Needed: a bearing, 40 a year, for a track bogie that rocks 5.7° each way on its suspension arm, in mud and with little care. The arm is 20 mm thick with a reamed 18 mm hole; through it runs a 13.9 mm pin, fixed between two side plates 56 mm apart, so 18 mm lie open between the arm and each plate, and one bearing enters from each side. Each carries up to 2.4 kN across the pin, and 1.2 kN sideways against its plate when the vehicle turns on the spot.

The motion is slow and small and the place is dirty, so I choose solid phosphor bronze, turned from bar, over rolling bearings or a thin lined bush. It must not run dry, though, and a plain bush would lose its grease to the mud. So a groove 2 mm wide and 1 mm deep leads grease along the whole bore to the end face, and a nitrile O-ring 19 x 2 round the head's end shuts the gap to the plate. The bogie's designer is asked to list one ring for each bush.

Press each bush in with its groove level with the pin, out of the load. Before the pin goes in, fill the grooves and the 2 mm left between the two bushes with waterproof grease and coat bores and end faces. Stretch each ring onto its step before the plate goes on; renew grease and rings whenever the bogie is apart.

One piece does two jobs. A 9 mm spigot presses into the arm, and two of them leave 2 mm between their ends, so each seats on its shoulder. The 24 mm head is 17.8 mm long and fills the gap to the plate with 0.2 mm of play, which saves a separate spacer. The ring sits on a step 20 mm across and 1.4 mm long. As the arm floats between the plates, the ring's room varies from 1.4 to 1.8 mm, so it always stays squeezed. The end face inside it takes the side thrust: 1.2 kN on about 106 mm² is 11 MPa, more than the 5 MPa of a full 24 mm face, but well within what greased bronze bears at this slow rocking.

The spigot is 18.06 mm for the press. That closes its 14 mm bore by about 0.05 mm and leaves 0.05 mm to run in; the head's bore, outside the arm, keeps 0.1 mm. So the pin may at first rest on the 9 mm spigot alone, where 2.4 kN makes 19 MPa, which greased bronze still bears at this slow rocking. Once the bore has worn in over its full 26.8 mm, it is 6.4 MPa.

CAD program (FreeCAD, mm):

```python
"""Bogie bush."""

import FreeCAD as App
import Part
from FreeCAD import Vector

LEAD_IN = 0.5  # chamfer on turned edges
BOGIE_GAP = 56
PIN_D = 14
BOGIE_BUSH_D = 18
SWING_T = 20
SEAL_STEP = (20, 1.4)  # seat of an O-ring 19 x 2, which the plate squeezes: diameter, long
GREASE_GROOVE = (2, 1)  # wide, deep; it lies level with the pin, out of the load


def half_section(points):
    """Half the section of a round piece through (radius, z)."""
    corners = [Vector(r, 0, z) for r, z in points]
    return Part.Face(Part.makePolygon(corners + corners[:1]))


start = -9
end = (BOGIE_GAP - SWING_T) / 2 - 0.2
bore_r = PIN_D / 2
bush_r = (BOGIE_BUSH_D + 0.06) / 2
flange_r = 24 / 2
seal_r = SEAL_STEP[0] / 2
seal_z = end - SEAL_STEP[1]

section = half_section([
    (bore_r + LEAD_IN, start),
    (bush_r - LEAD_IN, start),
    (bush_r, start + LEAD_IN),
    (bush_r, 0),
    (flange_r - LEAD_IN, 0),
    (flange_r, LEAD_IN),
    (flange_r, seal_z - LEAD_IN),
    (flange_r - LEAD_IN, seal_z),
    (seal_r, seal_z),
    (seal_r, end - LEAD_IN),
    (seal_r - LEAD_IN, end),
    (bore_r + LEAD_IN, end),
    (bore_r, end - LEAD_IN),
    (bore_r, start + LEAD_IN),
])
bush = Part.makeSolid(section.revolve(Vector(0, 0, 0), Vector(0, 0, 1), 360))

groove = Part.makeBox(
    2 * GREASE_GROOVE[1], GREASE_GROOVE[0], BOGIE_GAP,
    Vector(bore_r - GREASE_GROOVE[1], -GREASE_GROOVE[0] / 2, -BOGIE_GAP / 2),
)
bush = bush.cut(groove)

result = bush
Part.show(result)
```
